- Carries the slotted switch that sees a swivelling platform arrive at its home stop. The stop can be shifted by 1.5° each way, and the switch must follow on the finished machine, with a key from the side.
- Drawn upside down. Datum: swivel axis and underside of a fixed plate, Ø129 x 9 mm.
- Plate: two radial M3 threads in its rim, 7° apart, 4 mm above the underside.
- Switch: its slot's middle lies at radius 63.5 mm, 14° clockwise from the middle of the two screws, seen from above as drawn. Ears have 3.4 mm holes, 21 mm apart on a radial line. The fork hangs down 10 mm, with a slot 7 mm deep.
- Its socket, 6 x 7 mm, stands up 3.5 mm from the mounting face, centred 4 mm outside the slot. The plug comes from above, past the rim.
- The flag's top edge passes 8.5 mm below the plate.
- Load: handling and cable only. Room out to radius 90 mm. 150 a year.

Sliding round the rim needs a face curved like the rim, so the bracket is milled from an aluminium block. A 3 mm wall lies against the Ø129 edge, and a 4 mm shelf lies under the plate and sets the height.

The wall has one long hole, 3.4 mm wide with 12 mm between its end centres. Both screws share it, and it gives a little over 1.5° each way, enough to follow the stop.

With a 4 mm shelf the slot's floor lies 7 mm below the plate. The flag passes 1.5 mm under that floor and reaches 5.5 mm into the slot. The ears screw into M3 threads in the shelf.

A window of 6.8 x 7.8 mm lets the socket through, outside the rim, where the plug can reach it. The shelf tapers toward both ears, and its corners are rounded to 3 mm. It is black anodised.

The model, in CadQuery:

```python
"""Home sensor bracket. Its origin lies on the swivel axis, level with the shelf's lower face, 4 mm below the plate's underside. It slides round the motor plate's rim, where a key reaches its screws on the finished stage."""

import math
import cadquery as cq

CORNER_R = 3
EAR_PITCH = 21
SHROUD_X = 4
MOTOR_PLATE_D = 129
MOTOR_PLATE_T = 9
RIM_SCREW_Z = 4
FLAG_R = 63.5
CARRIER_T, CARRIER_ARM, CARRIER_WINDOW = 4, [(-14, 3.5), (-1.5, 7), (9, 7), (14, 3.5)], (6.8, 7.8, 1.5)  # from the sensor's slot
CARRIER_WALL, CARRIER_LEDGE, CARRIER_ANGLE, CARRIER_ARC = 3, (-3.5, 3.5), 14, 15  # the wall's middle lies so many degrees beyond the sensor
CARRIER_SLOT_L = 12
SMALL_M = 3  # the switch's screws and those in the plate's rim
CLEAR = {3: 3.4, 4: 4.5, 5: 5.5}
SIDES = (-1, 1)


def polar(radius, angle):
    return radius * math.cos(math.radians(angle)), radius * math.sin(math.radians(angle))


SENSOR_SEAT = cq.Plane(
    origin=(*polar(FLAG_R, -CARRIER_ANGLE), 0),
    xDir=(*polar(1, -CARRIER_ANGLE), 0),
    normal=(0, 0, 1),
)  # in the home sensor's bracket


def rim_band(inner, outer, start, height):
    """In a sensor bracket: a strip so far outside the motor plate's rim, from that angle to the wall's far end."""
    end = CARRIER_ARC / 2
    middle = (start + end) / 2
    r_in, r_out = MOTOR_PLATE_D / 2 + inner, MOTOR_PLATE_D / 2 + outer
    return (
        cq.Workplane("XY")
        .moveTo(*polar(r_in, start))
        .threePointArc(polar(r_in, middle), polar(r_in, end))
        .tangentArcPoint(polar(r_out, end), relative=False)
        .threePointArc(polar(r_out, middle), polar(r_out, start))
        .tangentArcPoint(polar(r_in, start), relative=False)
        .close()
        .extrude(height)
    )


bracket = (
    cq.Workplane(SENSOR_SEAT)
    .polyline([(x, -y) for x, y in CARRIER_ARM] + CARRIER_ARM[::-1])
    .close()
    .extrude(CARRIER_T)
    .edges("|Z")
    .fillet(CORNER_R)
    .union(rim_band(*CARRIER_LEDGE, -CARRIER_ANGLE, CARRIER_T))
)

# the two inner corners between the arm and the ledge
corner = cq.Vector(*polar(MOTOR_PLATE_D / 2, -CARRIER_ARC / 2), CARRIER_T / 2)
bracket = (
    bracket.edges("|Z")
    .sort(lambda e: (e.Center() - corner).Length)[:2]
    .fillet(CORNER_R)
)

window = (
    cq.Workplane(SENSOR_SEAT)
    .center(SHROUD_X, 0)
    .rect(*CARRIER_WINDOW[:2])
    .extrude(CARRIER_T)
    .edges("|Z")
    .fillet(CARRIER_WINDOW[2])
)
bracket = bracket.cut(window)
bracket = bracket.union(rim_band(0, CARRIER_WALL, -CARRIER_ARC / 2, CARRIER_T + MOTOR_PLATE_T))

# the long hole sets the switching angle
long_hole = (
    cq.Workplane("YZ")
    .center(0, CARRIER_T + RIM_SCREW_Z)
    .slot2D(CARRIER_SLOT_L + CLEAR[SMALL_M], CLEAR[SMALL_M])
    .extrude(MOTOR_PLATE_D)
)
screw_holes = (
    cq.Workplane(SENSOR_SEAT)
    .pushPoints([(side * EAR_PITCH / 2, 0) for side in SIDES])
    .circle(SMALL_M / 2)
    .extrude(CARRIER_T)
)

result = bracket.cut(long_hole).cut(screw_holes)
```
